Where a keypad's flat tail leaves a wet well and enters a dry chamber, a duct comes down over a slot in the well's floor. This part seals the joint.
- Datum: centre of the slot, on the floor.
- Slot in the floor and bore of the duct: 16 × 3 mm, corner radius 1 mm.
- Duct's end: wall 2.4 mm, flat, held 1.4 mm above the floor by stops elsewhere.
- The tail is 0.3 mm thick and must pass freely.
- Standing rainwater outside; little force is available, since four small screws also hold the plate above.
- It has to stay in place while the duct is lowered blind.
- 20,000 a year.

With the gap fixed at 1.4 mm, a soft closed-cell foam 2 mm thick is squeezed by 30%: enough to close on both faces, with little load on the small screws.

The opening repeats the 16 × 3 slot, so nothing catches the tail. The rim is 3.5 mm wide, which makes the piece 23 × 10 mm. The duct's wall is 2.4 mm, so about 1 mm of foam remains outside it to allow for a duct that lands slightly off. Adhesive on the lower face holds the ring on the floor while the plate comes down. A flat shape with one hole is cut from sheet with a steel-rule die, which costs far less than a rubber mould.

The part in CadQuery (millimetres):

```python
"""Duct gasket. Closed-cell foam between the key plate's duct and the floor of the well, adhesive below"""

import cadquery as cq

TAIL_SLOT = (16, 3, 1)
FOAM = 2


def oblong(width, length, r, grow=0.0):
    """A foam-thick block with rounded corners, grown outward."""
    return (
        cq.Workplane("XY")
        .rect(width + 2 * grow, length + 2 * grow)
        .extrude(FOAM)
        .edges("|Z")
        .fillet(r + grow)
    )


gasket = oblong(*TAIL_SLOT, grow=3.5).cut(oblong(*TAIL_SLOT))

result = gasket
```
